A six-port valve switches liquid at up to 400 bar. Its rotor seal turns 60° back and forth against a flat, ground steel stator.

- Stator: six 0.5 mm holes on a 6 mm circle, 60° apart. In each position the seal joins them in three neighbouring pairs; after 60° it joins the other pairs.
- Springs press the seal on with 2,480 N.
- Drive: a flange 18 mm across with three 2 mm pins on a 12.4 mm circle, 120° apart, standing 2 mm proud. They must not touch the stator.
- From flange to stator: 3 mm. The bore round it is 24.2 mm.
- The user changes the seal, so no way of fitting it may be wrong.
- Water, methanol, acetonitrile and ethanol pass through; trapped volume should be small.
- The works' smallest round-nosed cutter is 1.5 mm. Quantity: 400 a year.

PEEK bears the solvents and the load, and slides on steel. The seal is turned 17 mm across and 3 mm thick. Only a raised land, 8.6 mm across and 0.5 mm high, touches the stator. Less its grooves it has about 45 mm², so the springs press it with 55 MPa against 40 MPa of liquid.

In each face three grooves span 60° each on the 6 mm circle. The 1.5 mm cutter goes 0.25 mm deep and leaves a round-bottomed groove 1.1 mm wide. Its section, 0.19 mm², matches the stator's 0.5 mm holes, and each groove holds about 0.7 microlitres. Between neighbouring groove ends 1.9 mm of land remains.

The pin holes are 2.15 mm and lie outside the land, where the face is lower, so the pins end 1 mm short of the stator. Grooves and pins both repeat every 120°, so all three ways of fitting it with the same face toward the stator join the same ports. But it also goes on back to front, and a plain back would then join no ports. So the back has the same land, 8.6 mm across and 0.5 mm high, and the same three grooves, 0.25 mm deep, each lying behind a gap between the grooves in front. Turned over on its pins, the seal brings them to where those in front were, and all six ways of fitting it join the right ports. The seal is 3 mm thick over both lands. The one behind bears on the flange with the same 55 MPa, and the pins hold in 1.5 mm of the rim.

CAD program (build123d, mm):

```python
"""Rotor seal."""

from math import cos, radians, sin
from build123d import *

PORT_R = 3
SEAL_GROOVES, SEAL_GROOVE_DEEP, SEAL_CUTTER = (120, 240, 0), 0.25, 1.5
HANG = (Align.CENTER, Align.CENTER, Align.MAX)
CUT = Mode.SUBTRACT


def polar(r, angle, z=0):
    return r * cos(radians(angle)), r * sin(radians(angle)), z


SEAL_PINS = [polar(6.2, a) for a in (60, 180, 300)]  # all six ways of fitting, three with either face in front, join the same ports


def drill(places, d, depth=8):
    with Locations(*places):
        Cylinder(d / 2, depth, align=HANG, mode=CUT)


def turned(*profile):
    with BuildPart() as piece:
        with BuildSketch(Plane.XZ):
            Polygon(*profile, align=None)
        revolve(axis=Axis.Z)
    return piece.part


def rotor_seal_blank():
    return turned((0, -3), (4.3, -3), (4.3, -2.5), (8.5, -2.5), (8.5, -0.5), (4.3, -0.5), (4.3, 0), (0, 0))  # a land on either face


with BuildPart() as seal:
    add(rotor_seal_blank())
    rise = SEAL_CUTTER / 2 - SEAL_GROOVE_DEEP  # from the face to the cutter's middle
    behind = [(start + 60, -3 - rise) for start in SEAL_GROOVES]  # behind the gaps in front, for the seal turned over
    for start, z in [(start, rise) for start in SEAL_GROOVES] + behind:  # round-bottomed, 1.1 wide for the smallest cutter
        ends = [polar(PORT_R, start + a, z) for a in (0, 60)]
        with BuildSketch(Plane(ends[0], z_dir=polar(1, start + 90))):
            Circle(SEAL_CUTTER / 2)
        revolve(axis=Axis.Z, revolution_arc=60, mode=CUT)
        with Locations(*ends):
            Sphere(SEAL_CUTTER / 2, rotation=(90, 0, 0), mode=CUT)
    drill([Pos(p) for p in SEAL_PINS], 2.15)

result = seal.part
```
